This is the half of a pair of hair scissors that the ring finger holds still. Datum: pivot axis in the plane of the cut; tip toward −y, spine +x, outer side +z; mm.

- Opposite half: bears on z = 0, swings 90° or more. Shut, its edge passes (4.3, −8) and (2.5, −45), its spine (−4.2, −20) and (−2.6, −50). Each blade covers the other's edge; blades rub only at the edges, pressed together throughout.
- Its shank reaches z = 1.8 beyond y = 27. Its ring, z ±1.8, meets ours at (0.2, 70.5).
- Screw: Ø3.16 plain shank, z = 0.4 to 2.5; Ø5.8 head on a Ø6 × 0.5 washer seated at z = 2.
- Soft insert centred at (−12.5, 70.5): groove Ø20.5, 3.3 wide.
- Little finger needs support behind the ring.
- Cut 50 or more; 40 N at the ring, no lasting bend.
- Wet hair, disinfectant; no hollow grinding.
- 50,000 yearly.

Blade, shank, ring and finger support carry one load and meet wet hair, so I make them one piece with no joints: 420 stainless, drop forged with 6° draft, then hardened to 53 HRC.

The edge runs from y = −8 to −68, giving 60 mm. Behind it the inner face falls away by 2.5°, a straight face that our wheels can sweep. Toward the tip the edge bows about 0.17 mm at the other blade, so the two press as they close.

Round the pivot the face stays flat to bear on the other half. A slanted ramp then drops to the shank, which puts the ring at z ±1.8. At 40 N the shank, about 3.8 by 4.7 mm before rounding, sees some 230 MPa.

The hole is 3.2 mm, 0.04 over the screw's shank, with a 6.1 mm recess down to z = 2. The ring's bore is 20.2 mm and its faces are 3.6 mm apart, so the insert is squeezed 0.15 mm all round. The rest reaches about 15 mm past the ring.

CAD program (CadQuery, mm):

```python
"""Finger half."""

from math import cos, radians, sin, tan
import cadquery as cq

BLADE, THICK, TIP_THICK = 68, 3.3, 1    # pivot to tip; thickness at the pivot and at the tip
HANDLE = 1.8                            # half the thickness of a ring, which lies about the plane of the cut
SHANK_FROM, SHANK_TO = 18, 56           # the outer face falls from THICK to HANDLE along here
DRAFT, ROUND, BORE_ROUND = 6, 1.4, 0.7  # of the forging
INNER_STOCK, FACET_STOCK = 1, 0.4       # forged onto the inner face and the blade's facet
BAR = [(-10.9, 60, 0), (-5.5, 28, 120), (-4.1, -35, 300), (-1.7, -69.5, 1.7), (2, -69.5, 1.7), (4.4, -32, 300),
       (6.2, 18.6, 2), (-1, 24.4, 9), (-7.3, 60, 0)]
REST = [(-11.4, 81, 0), (-16.8, 92.8, 14), (-23.9, 98.4, 1.7), (-26.3, 95.7, 1.7), (-19.2, 89.6, 7), (-19.2, 80, 0)]
RING_WALL, NECK_BLEND, REST_BLEND = 2.6, 2.5, 6
FINGER_RING = cq.Location((-12.5, 70.5, 0), (0, 0, 1), -75)     # its x points to the neck
FINGER_BORE = 10.1                                              # radius
EDGE = [(-4.3, -8), (-3.6, -26), (-2.5, -45), (0.3, -70)]
SPINE = [(5.5, 22), (4.2, -20), (2.6, -50), (0, -70)]
HEEL = [(7, 18, 0), (-1.5, 24.8, 9), (-6.5, 49, 30), (-6.1, 55.5, 0)]
TIP = [(-2, -BLADE), (2, -BLADE)]
BLADE_FACET = (EDGE, 0.5, 24)
CUTTING_EDGE = (EDGE, 0, 45)            # bevel
SPINE_FACE = (SPINE, 0, -85)
SPINE_FACET = (SPINE, 1.9, -50)
HEEL_FACET = (HEEL, 1.4, 38)            # runs on along the shank to the ring
TIP_BEVEL = (TIP, 0, 55)
SHOULDER = 45                           # slope of the forged shoulder from which the blade's facet starts
STEP, STEP_R, RIDE = cq.Location((-4, 22.5, 0), (0, 0, 1), 30), 4, 26.5
SET = (0, 0.025, 0.07, 0.18)
RELIEF, RUN_OUT = 2.5, 5.5
RECESS_D, RECESS_FLOOR = 6.1, 2                 # in the finger half, for head and washer
HOLE = 3.2
UP = cq.Vector(0, 0, 1)


def curve(points):
    """A line through two points, two tangent arcs through four, or rounded corners (x, y, radius)."""
    line = cq.Workplane("XY").moveTo(*points[0][:2])
    if len(points) == 2:
        return line.lineTo(*points[1])
    if len(points[0]) == 2:
        return line.threePointArc(points[1], points[2]).tangentArcPoint(points[3], relative=False)
    for before, (x, y, radius), after in zip(points, points[1:], points[2:]):
        corner = cq.Vector(x, y)
        back = (cq.Vector(*before[:2]) - corner).normalized()
        on = (cq.Vector(*after[:2]) - corner).normalized()
        half_angle = back.getAngle(on) / 2
        reach = radius / tan(half_angle)
        first, last = corner + back * reach, corner + on * reach
        middle = corner + (back + on).normalized() * (radius / sin(half_angle) - radius)
        line = line.lineTo(first.x, first.y).threePointArc((middle.x, middle.y), (last.x, last.y))
    return line.lineTo(*points[-1][:2])


def wedge(facet, stock=0, shoulder=0):
    """What a facet takes off the steel: a section swept along its line, and back up a shoulder at its start."""
    points, height, angle = facet
    path = curve(points).wire().val()
    along = path.tangentAt(0)
    # x runs to the left and rises at `angle` from `height`, y stands square on that slope
    slope = UP.cross(along) * cos(radians(angle)) + UP * sin(radians(angle))
    start = cq.Plane(path.startPoint() + UP * (height + stock), slope, along)
    section = cq.Workplane(start).center(0, THICK / 2).rect(5 * THICK, THICK).val()
    cut = cq.Solid.sweep(section, [], path)
    if shoulder:
        rise = (start.yDir * tan(radians(shoulder)) - start.zDir).normalized()
        cut = cut.fuse(cq.Solid.extrudeLinear(section, [], rise * (2 * THICK)))
    return cut


def under_blade():
    """What lies under the blade's inner face, which is bowed along it and relieved across it."""
    side = [(y, -drop - x * tan(radians(RELIEF))) for (x, y), drop in zip(EDGE, SET)]
    bow = cq.Workplane("YZ").spline(side).val()
    start, end = bow.startPoint(), bow.endPoint()
    run_out = start - bow.tangentAt(0) * RUN_OUT
    down = UP * -THICK
    outline = cq.Wire.assembleEdges([
        cq.Edge.makeLine(run_out, start),
        bow,
        cq.Edge.makeLine(end, end + down),
        cq.Edge.makeLine(end + down, run_out + down),
        cq.Edge.makeLine(run_out + down, run_out),
    ])
    across = cq.Vector(1, 0, tan(radians(RELIEF))) * (3 * THICK)
    return cq.Solid.extrudeLinear(outline.translate(across * -1), [], across * 2)


def under_ride(stock=0, length=RIDE):
    """What lies under the inner face, from the ramp toward the tip."""
    return (
        cq.Workplane("YZ", origin=(-BLADE, 0, 0))
        .moveTo(-stock - length, -stock)
        .lineTo(-stock, -stock)
        .tangentArcPoint((STEP_R - stock, -stock - STEP_R), relative=False)
        .lineTo(STEP_R - stock, -stock - 2 * STEP_R)
        .lineTo(-stock - length, -stock - 2 * STEP_R)
        .close()
        .extrude(2 * BLADE)
        .val()
        .moved(STEP)
    )


def make_forging(ring, bore, rest):
    # Outline: ring, shank with blade, and finger rest
    plan = (
        cq.Workplane(obj=cq.Workplane("XY").circle(bore + RING_WALL).extrude(1).val().moved(ring))
        .union(curve(BAR).close().extrude(1))
        .union(curve(rest).close().extrude(1))
        .faces("<Z")
        .val()
    )
    for corners, blend in ((BAR, NECK_BLEND), (rest, REST_BLEND)):
        root = cq.Vector(*corners[0][:2])
        plan = plan.fillet2D(blend, sorted(plan.Vertices(), key=lambda v: (v.Center() - root).Length)[:2])
    outline = plan.outerWire()

    # Side view: thickest at the pivot, falling to the tip and to the ring
    box = outline.BoundingBox()
    front, back = box.ymin - 1, box.ymax + 1
    slab = (
        cq.Workplane("YZ", origin=(-BLADE, 0, 0))
        .moveTo(SHANK_FROM, THICK)
        .lineTo(0, THICK)
        .tangentArcPoint((front, TIP_THICK), relative=False)
        .lineTo(front, -HANDLE)
        .lineTo(back, -HANDLE)
        .lineTo(back, HANDLE)
        .lineTo(SHANK_TO, HANDLE)
        .spline([(SHANK_FROM, THICK)], tangents=[(-1, 0), (-1, 0)], includeCurrent=True)
        .close()
        .extrude(2 * BLADE)
    )

    # A groove round the outline, drafted both ways from the parting, frees the forging from the slab
    high = THICK + 1
    lean = high * tan(radians(DRAFT))
    start = outline.startPoint()
    side = outline.tangentAt(0).cross(UP)
    out = max((side, side * -1), key=lambda v: plan.distance(cq.Vertex.makeVertex(*(start + v).toTuple())))
    groove = [(0, 0), (-lean, high), (0.5, high), (0.5, -high), (-lean, -high)]
    section = cq.Wire.makePolygon([start + out * x + UP * z for x, z in groove], close=True)
    pieces = slab.cut(cq.Solid.sweep(section, [], outline)).solids().vals()
    forging = cq.Workplane(obj=min(pieces, key=lambda s: s.Volume()))

    # Round all edges
    forging = (
        forging.faces()
        .filter(lambda f: abs(f.normalAt().z) > 0.5)
        .edges()
        .filter(lambda e: min(abs(e.Center().y - y) for y in (0, SHANK_FROM, SHANK_TO)) > 0.01)
        .fillet(ROUND)
    )
    hole = (
        cq.Workplane("XZ")
        .polyline([(0, -high), (bore + lean, -high), (bore, 0), (bore + lean, high), (0, high)])
        .close()
        .revolve(360, (0, 0, 0), (0, 1, 0))
        .val()
        .moved(ring)
    )
    forging = forging.cut(hole)
    rims = [e for f in forging.faces("|Z").vals() for w in f.innerWires() for e in w.Edges()]
    forging = forging.newObject(rims).fillet(BORE_ROUND)

    # The dies also form the inner face and the wedge of the blade, with stock, and the narrow facets to size
    forging = forging.cut(under_ride(INNER_STOCK, 2 * BLADE))
    forging = forging.cut(wedge(BLADE_FACET, FACET_STOCK, SHOULDER))
    for facet in (SPINE_FACET, HEEL_FACET):
        forging = forging.cut(wedge(facet))
    return forging


def make_half(ring, bore, rest):
    # Inner face: the flat ride, then the blade's, bowed along it and relieved across it
    half = make_forging(ring, bore, rest).cut(under_ride()).cut(under_blade())
    # Ground faces of the outer side
    for facet in (BLADE_FACET, SPINE_FACE, CUTTING_EDGE, TIP_BEVEL):
        half = half.cut(wedge(facet))
    return half


half = make_half(FINGER_RING, FINGER_BORE, REST)

result = (
    cq.Workplane("XY", origin=(0, 0, THICK))
    .add(half)
    .pushPoints([(0, 0)])
    .cboreHole(HOLE, RECESS_D, THICK - RECESS_FLOOR)
)
```
